The battery of a small quadcopter rides on this part. It weighs 0.85 kg, bears on a 30 x 72 mm rubber pad centred on the aircraft, and is held by two 20 mm straps passed round the deck. Nothing hard may stand up under the battery, which reaches back over the rear pillars.

Eight pillars with M3 threads support the deck from below. From the aircraft's centre, x left and y aft, they stand at (±13, ±41), (±13, 76.5) and (±13, -155) mm.

The camera's servo and its mount come up to y -160.1 in front. A moving linkage pin passes the left side at x 18. Behind, a radio aerial needs a free view from y 84 on. A hard landing presses the battery down with about 440 N for a few milliseconds. Make it for 6,000 aircraft a year.

The linkage pin at x 18 sets the width: 35 mm leaves half a millimetre beside it. The length runs from y -159.5 to 81.5, between the servo and the aerial, and covers all eight pillars. A front edge at y -160 would clear the servo's mount by only 0.1 mm, less than routing and the play of the screws can hold, so on some aircraft the two would touch. At y -159.5 (`DECK_FRONT`) it leaves 0.6 mm and still covers the front pillars.

I rout it from 3 mm phenolic laminate. Taken as a simple 82 mm span between the middle pillars, the landing load gives 440 x (82/4 - 72/8) = 5,060 N mm, or 96 MPa. The strip runs on over the outer pillars, which should lower that to an estimated 55 to 75 MPa, still to be tested.

The six holes at the middle and rear pillars are countersunk to 6.8 mm, so that their screw heads lie flush under the battery. The front pair is clear of it and has plain 3.2 mm holes. Corners of 5 mm radius keep the ends from catching straps and leads.

The part in CadQuery (millimetres):

```python
"""Deck."""

import cadquery as cq

DECK_T = 3
M3_HOLE = 3.2
DECK_W, DECK_FRONT, DECK_REAR, DECK_CORNER = 35, -159.5, 81.5, 5  # the front edge clears the servo's mount by 0.6
STANDOFF_X, MID_STANDOFF_Y, FRONT_STANDOFF_Y, REAR_STANDOFF_Y = 13, 41, -155, 76.5
SINK_D = 6.8  # ISO 10642 M3 head


def both(x, y):
    return [(-x, y), (x, y)]


def four(x, y, about=0):
    return both(x, about - y) + both(x, about + y)


MID_STANDOFFS = four(STANDOFF_X, MID_STANDOFF_Y)
FRONT_STANDOFFS, REAR_STANDOFFS = both(STANDOFF_X, FRONT_STANDOFF_Y), both(STANDOFF_X, REAR_STANDOFF_Y)
DECK_SINKS = MID_STANDOFFS + REAR_STANDOFFS  # every head under the pack lies flush

deck = (
    cq.Workplane("XY", origin=(0, DECK_FRONT, 0))
    .box(DECK_W, DECK_REAR - DECK_FRONT, DECK_T, centered=(True, False, False))
    .edges("|Z")
    .fillet(DECK_CORNER)
    .faces(">Z")
    .workplane(origin=(0, 0, DECK_T))
    .pushPoints(FRONT_STANDOFFS)
    .hole(M3_HOLE)
    .pushPoints(DECK_SINKS)
    .cskHole(M3_HOLE, SINK_D, 90)
)

result = deck
```
